A hinged clear shield hangs in front of moving probes. Its lower right corner needs something to rest against. Datum: tower face (forward positive), the shield's right edge x = 0, its lower edge z = 0.

- The shut shield's rear face is 47 mm forward.
- An upright probe, up to 8 mm across, travels sideways between shield and face, its axis 39 mm forward, as far right as x -3.8. It passes at the stop's height.
- A door pivot bracket fills x 5 to 17, from z -2.3 up to 0.
- Above z = 0, the door beside it sweeps everything right of x -2.4.
- The face is 2 mm sheet with 3.4 mm holes at x -9, z -22 and -8; nuts go on from behind.
- A hand may press the corner with 30 N.
- Visible, wiped with disinfectant. 300 a year.

The probe runs between shield and tower face, so a straight post would be hit. The stop goes round the end of the probe's travel as a channel: a foot on the face, a web forward at x 2 to 4, and a lip back behind the shield. The probe stays 1.8 mm from the web and 2 mm from the lip.

The channel is 10 mm high and ends at z -3, so it passes 3 mm under the door. Only a blade 16 mm wide rises from the lip, to z 13, and it meets the shield there. Its right edge is at x -6, 3.6 mm clear of the door's sweep.

It is one laser-cut blank of 2 mm sheet, bent twice and powder-coated. Left square, the blade's two top corners and the lip's lower free corner could scratch a hand that wipes them or reaches in with the shield up. So all three are rounded to a 3 mm radius, and the blank's edges are deburred ahead of coating. A 30 N push at the blade's far edge, 25 mm from the web, puts 750 N mm on a 10 x 2 section, or 112 MPa. The blade's height adds a twist, which brings it to about 150. That suits S355 better than soft sheet.

The foot extends down to carry two 3 mm holes for clinched studs, so no screw head stands in the probe's bay.

CAD program (FreeCAD, mm):

```python
"""Right shield stop. Reaches forward under the right door's swing; its blade rises behind the shield.

The origin is the cabinet's: left side, tower face, bench. The brief's zero lies at x 588, y 0, z 287, and forward is -y.
"""

import FreeCAD as App
import Part
from FreeCAD import Vector

BACK = Vector(0, 1, 0)

SHEET = 2
FRONT = -50
PANE = 3
RIGHT_STOP = (566, 591, 274, 284)
STOP_BLADE = (16, 300)
SHIELD_STOP_HOLES = [Vector(579, SHEET, 265), Vector(579, SHEET, 279)]


def block(x0, x1, y0, y1, z0, z1):
    return Part.makeBox(x1 - x0, y1 - y0, z1 - z0, Vector(x0, y0, z0))


def drill(shape, places, d, depth):
    """Holes along the shanks of screws at these places, to depth under their heads."""
    return shape.cut([Part.makeCylinder(d / 2, depth, place, BACK * -1) for place in places])


def edges_at(shape, centres):
    """The edges whose centres lie at these points."""
    return [e for e in shape.Edges if any(e.CenterOfMass.distanceToPoint(c) < 0.01 for c in centres)]


(end, web, low, high), (width, top), front = RIGHT_STOP, STOP_BLADE, FRONT + PANE
x, _, z = SHIELD_STOP_HOLES[0]
outer, inner = web + SHEET / 2, web - SHEET / 2

# Sheet bent at its corners to an inside radius of one thickness
points = [
    (x - 6, 0),
    (x - 6, -SHEET),
    (inner, -SHEET),
    (inner, front + SHEET),
    (end, front + SHEET),
    (end, front),
    (outer, front),
    (outer, 0),
]
profile = Part.makePolygon([Vector(px, py, low) for px, py in points + points[:1]])
stop = Part.Face(profile).extrude(Vector(0, 0, high - low))
middle = (low + high) / 2
stop = stop.makeFillet(2 * SHEET, edges_at(stop, [Vector(outer, 0, middle), Vector(outer, front, middle)]))
stop = stop.makeFillet(SHEET, edges_at(stop, [Vector(inner, -SHEET, middle), Vector(inner, front + SHEET, middle)]))

stop = stop.fuse(block(end, end + width, front, front + SHEET, high, top)).removeSplitter()
corners = [Vector(cx, front + SHEET / 2, cz) for cx, cz in ((end, low), (end, top), (end + width, top))]
stop = stop.makeFillet(3, edges_at(stop, corners))  # hands reach these; all edges are deburred before coating
stop = stop.fuse(block(x - 6, x + 5, -SHEET, 0, z - 5, low)).removeSplitter()
stop = drill(stop, SHIELD_STOP_HOLES, 3, 2 * SHEET)  # for clinched studs

result = stop
Part.show(result)
```
